Design the top cover over the electronics in a delivery robot's base. Soup may drip on it. 1,500 a year.

Datum: top of the equipment plate, at the robot's middle; x across, y rearward.
- M4 threads in the plate: (±170, 70), (±150, 168), (±70, -139).
- Four 16 mm posts pass through at (±100, ±128), and a 19 mm cable bundle with a grommet for a 26 mm hole at (104, -96).
- The front cover meets yours at y = 0, but is cut out 250 wide to y = -149, because it must draw off forward past the posts.
- The band below ends 3 up, 227.5 to each side and 248.5 to the rear. Continue its surface, leaning in 12.5 up to a flat top at 31.
- Equipment stands 24 high; the deck above is at 59.
- Boards fill x ±70, y -111 to 87, and must be reached from above. Their flat lid is 180 x 302, centred at y = 19, with 2.9 mm screws 132 x 290 apart.

The front cover has to pass the posts, so this one takes all four: a flat tongue, 250 mm wide, reaches forward round them and the cable bundle.

I mould it in ABS with 3 mm walls. The top's underside is then 28 mm up, 4 mm over the equipment. The outer wall leans in 12.5 over 28 mm, which gives ample draft, so the cover is drawn straight upward without slides. The gate sits on the tongue's front end.

The six screws go down wells of 11 mm to the equipment plate, so short M4 screws do and their heads lie sunk.

The hatch is 168 x 278 mm and opens over all the boards. A rim 3 mm wide and 6 mm high stands round it, and four bosses outside its ends carry the lid. A spill on the cover must rise 6 mm before it can enter there. The posts have 17.5 mm holes, which leave 0.75 mm all round; they have no rims, so a little can still seep down the posts. The grommet's bore is 22 mm, which leaves 1.5 mm round the cable bundle, so a spill can also run in along the cables; tape wound round the bundle there must fill that gap.

CAD program (CadQuery, mm):

```python
"""Rear cover; z = 0 is the floor, so the brief's datum, the top of the equipment plate, lies at z = 188."""

from math import radians, sqrt, tan
import cadquery as cq

WALL = 3
SEAM = 0.3
FAR = 700
UP = (0, 0, 1)
DOWN = (0, 0, -1)
BASE = (239, 260, 90, 1400, 1200)
BAND_TOP, COVER_TOP = 191, 219
BAND_LEVELS = ((BAND_TOP, 11.5), (COVER_TOP, 24))
COVER_TONGUE = (250, 298)  # the rear cover reaches forward round the hatch and all four posts
POST_X = 100
POST_Y = 128
POST_NECK = 16
SHELF_Z = 184
SHELF_THICK = 4
SHELF_TOP = SHELF_Z + SHELF_THICK
WELLS = ((170, 70), (150, 168))
TONGUE_WELL = (70, -139)
WELL_D = 11
GROMMET_HOLE = 26
TRUNK = (104, -96)
BASE_HATCH = ((168, 278), (0, 19))
LID_BOSS = 7
BASE_LID_SCREWS = (132, 290)
HATCH_ROUND = 8
KERB_WIDE = 3
KERB_HIGH = 6
SMALL_PILOT = 2.3


def outline(shape, inset=0, z=0):
    """A plan of tangent arcs, moved in by inset."""
    half_x, half_y, r, side, end = shape
    s = cq.Vector(half_x - side, 0)
    e = cq.Vector(0, half_y - end)
    d, u = (e - s).Length, (e - s).normalized()
    along = ((side - r) ** 2 - (end - r) ** 2 + d * d) / (2 * d)
    c = s + u * along + cq.Vector(-u.y, u.x) * sqrt((side - r) ** 2 - along**2)
    out, up = (c - s).normalized(), (c - e).normalized()
    p, m, q = (c + way * (r - inset) for way in (out, (out + up).normalized(), up))
    x, y = half_x - inset, half_y - inset
    return (
        cq.Workplane("XY", origin=(0, 0, z))
        .moveTo(p.x, -p.y)
        .threePointArc((x, 0), (p.x, p.y))
        .threePointArc((m.x, m.y), (q.x, q.y))
        .threePointArc((0, y), (-q.x, q.y))
        .threePointArc((-m.x, m.y), (-p.x, p.y))
        .threePointArc((-x, 0), (-p.x, -p.y))
        .threePointArc((-m.x, -m.y), (-q.x, -q.y))
        .threePointArc((0, -y), (q.x, -q.y))
        .threePointArc((m.x, -m.y), (p.x, -p.y))
        .close()
        .val()
    )


def stack(shape, low, top, inset=0):
    """A solid between two heights, with its sloped wall moved in by inset."""
    (z0, d0), (z1, d1) = BAND_LEVELS
    slope = (d1 - d0) / (z1 - z0)
    plans = [outline(shape, d0 + slope * (z - z0) + inset * sqrt(1 + slope**2), z) for z in (low, top)]
    return cq.Workplane(obj=cq.Solid.makeLoft(plans, True))


def oblong(size, grow=0, r=1):
    """A rectangle with round corners."""
    return cq.Sketch().rect(size[0] + 2 * grow, size[1] + 2 * grow).vertices().fillet(r + grow)


def pegs(places, z, way, d, length, draft):
    """Round pegs from height z along way, which narrow by their draft."""
    cone = cq.Solid.makeCone(
        d / 2, d / 2 - length * tan(radians(draft)), length, cq.Vector(0, 0, 0), cq.Vector(*way)
    )
    return cq.Workplane("XY", origin=(0, 0, z)).pushPoints(places).eachpoint(lambda loc: cone.moved(loc), True)


def grid(size, at=(0, 0)):
    """The four corners of a rectangle."""
    return [(at[0] + i * size[0] / 2, at[1] + j * size[1] / 2) for i in (-1, 1) for j in (-1, 1)]


# shell of the rear half, with the tongue
half = cq.Workplane("XY").box(2 * FAR, FAR, FAR, centered=(True, False, False)).translate((0, SEAM / 2, 0))
tongue = (
    cq.Workplane("XY", origin=(0, 0, COVER_TOP - WALL - 1))
    .placeSketch(oblong(COVER_TONGUE, grow=-SEAM / 2, r=6))
    .extrude(10)
)
rear = (
    stack(BASE, BAND_TOP + SEAM / 2, COVER_TOP)
    .cut(stack(BASE, BAND_TOP, COVER_TOP - WALL, WALL))
    .intersect(half.union(tongue))
)

# cups for sunk screws, whose floors lie on the shelf
well_screws = [(i * x, y) for i in (-1, 1) for x, y in WELLS + (TONGUE_WELL,)]
deep = COVER_TOP - SHELF_TOP
rear = (
    rear.union(pegs(well_screws, SHELF_TOP, UP, WELL_D + 2 * WALL - 1, deep - 1, -1))
    .cut(pegs(well_screws, SHELF_TOP + WALL, UP, WELL_D, deep, -1))
    .copyWorkplane(cq.Workplane("XY", origin=(0, 0, SHELF_TOP + WALL)))
    .pushPoints(well_screws)
    .hole(4.5)
)

# the rim that stands round the hatch and the bosses that carry its lid, and their blind holes
opening, hatch_at = BASE_HATCH
lid_screws = grid(BASE_LID_SCREWS, hatch_at)
hatch_plane = cq.Workplane("XY", origin=(*hatch_at, COVER_TOP))
outer = hatch_plane.placeSketch(oblong(opening, KERB_WIDE, HATCH_ROUND)).extrude(KERB_HIGH, taper=2)
inner = (
    cq.Workplane("XY", origin=(*hatch_at, COVER_TOP))
    .placeSketch(oblong(opening, r=HATCH_ROUND))
    .extrude(KERB_HIGH, taper=-2)
)
hatch = (
    cq.Workplane("XY", origin=(*hatch_at, COVER_TOP - WALL))
    .placeSketch(oblong(opening, r=HATCH_ROUND))
    .extrude(WALL)
)
rear = (
    rear.union(outer.cut(inner))
    .union(pegs(lid_screws, COVER_TOP, UP, LID_BOSS, KERB_HIGH, 1))
    .cut(pegs(lid_screws, COVER_TOP + KERB_HIGH, DOWN, SMALL_PILOT, KERB_HIGH + 1, 0.5))
    .cut(hatch)
)

for d, places in ((POST_NECK + 1.5, grid((2 * POST_X, 2 * POST_Y))), (GROMMET_HOLE, [TRUNK])):
    rear = (
        rear.copyWorkplane(cq.Workplane("XY", origin=(0, 0, COVER_TOP)))
        .pushPoints(places)
        .hole(d, WALL)
    )

result = rear
```
